Two 5 mm silicone looms pass through the sloping top of a machine's housing. They slide in and out by 50 mm as a mould part opens, and their angle changes as they go. With the part fully open they lie almost flat along the slope, downhill of the opening. The opening needs a lining.

- The slope is 21°. Datum: the slope's surface, z = 0, with x uphill.
- The opening is 22.4 mm long and 14.2 mm deep, with inside corners of 6.5 mm radius. Across, there are 24.4 mm between a pocket floor in the frame plate and the cover.
- The frame plate's face lies 6.2 mm to one side of the opening's middle and has an M3 thread at x 14.5, z -12.5.
- Batter and water running down the slope should not get in.
- The looms must not chafe.
- Ten a year.

Chafing decides the shape. The looms share one slot, side by side, and its walls curve away from a throat 8 mm below the surface on a 12.5 mm radius. The throat is 6.4 mm wide, so a 5 mm loom slides freely. At the top this curve alone would open the slot to 16.4 mm, and let the looms lean by 53° without meeting an edge. The slot opens again below, for the loop inside.

That is not enough. With the mould part open the looms lean by almost 90°, and would turn the last 37° or so over a sharp lip. So the lip has a radius of 5 mm, which takes 1.9 mm of the rim's flat top on each side and opens the slot to 20.2 mm, and the rim's outer top edge has one of 1 mm. At the slot's ends, where the top would be 3.1 mm wide, the two just fit, with 0.2 mm between them.

A curved bore like this is awkward to mill and cheap to print, so at ten a year it is PA12 powder. As printed, its surface is grainy and would wear the silicone, so it is ordered vapour-smoothed.

The body is 22 × 24 mm and 14 mm deep, which leaves 0.2 mm of play in the opening. A rim overlaps the opening by 1.8 mm all round and stands 2 mm proud of the slope, so most liquid runs round it. But its underside lies 0.2 mm above the slope, and water creeps through so thin a gap. So once the cover is on, the rim's uphill edge and both its sides get a bead of neutral-cure silicone, which has to be cut before the cover comes off again. A 2 mm ear lies flat on the frame plate and takes the single M3 screw.

The model, in CadQuery:

```python
"""Lead guide, of PA12 powder, vapour-smoothed for the looms. Its z = 0 is the ramp, which its rim stands proud of, against drips; x runs up the ramp."""

import math
import cadquery as cq

CLEAR = {3: 3.4, 4: 4.5, 5: 5.5, 6: 6.6}
CORNER = 6.5  # inside corners of deep pockets
LOOM_D = 5
LOOM_PLAY = 0.4
SPINE_T = 10
FACE = SPINE_T / 2
GUIDE_Y = 11.2
GUIDE_SIZE = (22, 24, 14)
GUIDE_RIM = 2
GUIDE_PLAY = 0.2
GUIDE_THROAT, GUIDE_BORE, GUIDE_FLARE, GUIDE_SCREW = -8, 6.4, 12.5, (14.5, -12.5)
GUIDE_LIP, GUIDE_EDGE = 5, 1  # radii of the mouth's lip and of the rim's outer edge, as the open mould's looms lie almost flat
EAR_T = 2


(length, width, depth), face = GUIDE_SIZE, FACE - GUIDE_Y

rim = (
    cq.Workplane("XY", origin=(0, 0, GUIDE_PLAY))
    .rect(length + 2 * GUIDE_RIM, width + 2 * GUIDE_RIM)
    .extrude(GUIDE_RIM - GUIDE_PLAY)
    .edges("|Z")
    .fillet(GUIDE_RIM)
)
ear = (
    cq.Workplane("XZ", origin=(GUIDE_SCREW[0] - 3, face, GUIDE_SCREW[1]))
    .rect(14, 8)
    .extrude(-EAR_T)
    .edges("|Y")
    .fillet(3)
)
guide = (
    cq.Workplane("XY", origin=(0, 0, -depth))
    .rect(length, width)
    .extrude(depth + GUIDE_RIM)
    .faces("<Z")
    .edges("|Y")
    .fillet(CORNER)
    .union(rim)
    .faces(">Z")
    .edges()
    .fillet(GUIDE_EDGE)
    .union(ear)
)

sections = []
for z in (-depth, (GUIDE_THROAT - depth) / 2, GUIDE_THROAT, GUIDE_THROAT / 2, 0, GUIDE_RIM):
    bore = GUIDE_BORE + 2 * (GUIDE_FLARE - math.sqrt(GUIDE_FLARE ** 2 - (z - GUIDE_THROAT) ** 2))
    sections.append(cq.Workplane("XY", origin=(0, 0, z)).slot2D(LOOM_D + LOOM_PLAY + bore, bore, 90).val())
throat = cq.Workplane(obj=cq.Solid.makeLoft(sections))

mouth = cq.selectors.BoxSelector(
    (1 - length / 2, -width / 2, GUIDE_RIM - 1),
    (length / 2 - 1, width / 2, GUIDE_RIM + 1),
    boundingbox=True,
)
guide = guide.cut(throat).edges(mouth).fillet(GUIDE_LIP)

screw = (
    cq.Workplane("XZ", origin=(GUIDE_SCREW[0], face + EAR_T, GUIDE_SCREW[1]))
    .circle(CLEAR[3] / 2)
    .extrude(EAR_T)
)
result = guide.cut(screw)
```
